We need the left upright of a small robot vehicle's chassis, 30 a year. Measure from the ground under the vehicle's middle: x left, y rearward, z up.

- Floor top at z 106 (M6 threads) and top plate's underside at z 376 (M5 screws from above), both at x 125, y ±75 and ±158.
- Base controller against x 105: M5 at y −140 and 10, z 240 and 320.
- On x 110, two wheel-guide rails: M6 at y ±70, z 143 and 203.
- Wheel stop: M6 at y 0, z 178. Battery stops, inside: M6 at (49, 185) and (120, 319.5).
- Spring bracket: M5 screws at y 51 and 73, z 314.
- A cable in a 24 mm hole at (−120, 188).

A motor 82 mm across passes through at y 0, z 100 and moves 12 mm up and down. The wheel's carrier slides just beyond x 140. Worst downward load is 1.1 kN.

Two faces 5 mm apart, and screws above and below on the outer side, ask for a channel: one 5 mm sheet of 5052, laser-cut and bent twice. The 6 mm inside radius is tight for this alloy at 5 mm, so a trial bend comes first. The flanges turn outward, which leaves the inner face flat for the controller, and end at x 136, 4 mm short of the moving carrier. The screws at x 125 stand clear of the bends.

The motor needs an opening from below. I make it 96 mm wide and take it up to z 158; the motor's top rises to 100 + 41 + 12 = 153, so 5 mm remain. Its corners are rounded at 40 mm.

With a length of 344 mm, 248 mm of web stand beside the opening. They carry 1,100 / (248 × 5) = 0.9 MPa in compression. The load comes in through the flanges, at worst at their edge, 28.5 mm from the web's middle, and bends the web with 1,100 × 28.5 / (248 × 5² / 6) = 30 MPa. 5052-H32 yields at 130 MPa at the least, so the thickness serves the threads and the stiffness under the guides. The top flange and the bracket's two holes are tapped M5 through the sheet. Flange and suspension holes are drilled in a jig after bending, so the bends' scatter does not shift them.

The part in CadQuery (millimetres):

```python
"""Left wall."""

import cadquery as cq

BASE_TOP = 382
CHASSIS_Z = 100  # the chassis floors lie on the casters, at their height
CHASSIS_T = 6
TOP_T = 6
WALL_X, WALL_T, WALL_HALF, WALL_FLANGE = 105, 5, 172, 31
WALL_HOLE_X, WALL_HOLE_Y = 125, (75, 158)
WALL_ARCH, WALL_CABLE = (48, 158), (-120, 188)
GUIDE_Y, GUIDE_Z, GUIDE_RAIL_HOLES = 70, 173, 60
CARRIER_STOP, CARRIER_SPRING_Y, CARRIER_SEAT_Z = (0, 178), 62, 282
BATTERY_PINS = [(49, 185), (120, 319.5)]
CORE_Y, CORE_Z = (-165, 35), (215, 345)
CLEARANCE = {5: 5.5, 6: 6.6}

FLOOR_Z = CHASSIS_Z + CHASSIS_T
TOP_Z = BASE_TOP - TOP_T
WALL_SCREWS = [(WALL_HOLE_X, s * y) for y in WALL_HOLE_Y for s in (1, -1)]
CORE_SCREWS = [(y, z) for y in (CORE_Y[0] + 25, CORE_Y[1] - 25) for z in (CORE_Z[0] + 25, CORE_Z[1] - 25)]
SEAT_SCREWS = [(CARRIER_SPRING_Y + s * 11, CARRIER_SEAT_Z + 32) for s in (1, -1)]
GUIDE_SCREWS = [(sy * GUIDE_Y, GUIDE_Z + sz * GUIDE_RAIL_HOLES / 2) for sy in (1, -1) for sz in (1, -1)]


def make_left_wall():
    """A channel between floors and top plate, with an arch for the motor."""
    x, t, out = WALL_X, WALL_T, WALL_X + WALL_FLANGE
    r = t + 1  # inside bend radius
    R = r + t

    channel = (
        cq.Workplane("XZ")
        .moveTo(out, TOP_Z)
        .lineTo(x + R, TOP_Z)
        .tangentArcPoint((-R, -R))
        .lineTo(x, FLOOR_Z + R)
        .tangentArcPoint((R, -R))
        .lineTo(out, FLOOR_Z)
        .lineTo(out, FLOOR_Z + t)
        .lineTo(x + R, FLOOR_Z + t)
        .tangentArcPoint((-r, r))
        .lineTo(x + t, TOP_Z - R)
        .tangentArcPoint((r, r))
        .lineTo(out, TOP_Z - t)
        .close()
        .extrude(WALL_HALF, both=True)
    )

    half, height = WALL_ARCH
    arch = (
        cq.Workplane("YZ")
        .center(0, height / 2)
        .rect(2 * half, height)
        .extrude(out + 1)
        .edges("|X and >Z")
        .fillet(40)
    )

    top = cq.Workplane("XY", origin=(0, 0, TOP_Z))
    floor = cq.Workplane("XY", origin=(0, 0, FLOOR_Z))
    web = cq.Workplane("YZ", origin=(x, 0, 0))

    return (
        channel.cut(arch)
        # both flanges; threads are plain, at the major diameter
        .copyWorkplane(top).pushPoints(WALL_SCREWS).circle(5 / 2).cutBlind(-t)
        .copyWorkplane(floor).pushPoints(WALL_SCREWS).circle(CLEARANCE[6] / 2).cutBlind(t)
        # the suspension's guides and stop, and the battery's pins
        .copyWorkplane(web).pushPoints([CARRIER_STOP, *GUIDE_SCREWS, *BATTERY_PINS])
        .circle(CLEARANCE[6] / 2).cutBlind(t)
        # spring seat
        .copyWorkplane(web).pushPoints(SEAT_SCREWS).circle(5 / 2).cutBlind(t)
        # core and cable
        .copyWorkplane(web).pushPoints(CORE_SCREWS).circle(CLEARANCE[5] / 2).cutBlind(t)
        .copyWorkplane(web).pushPoints([WALL_CABLE]).circle(24 / 2).cutBlind(t)
    )


result = make_left_wall()
```
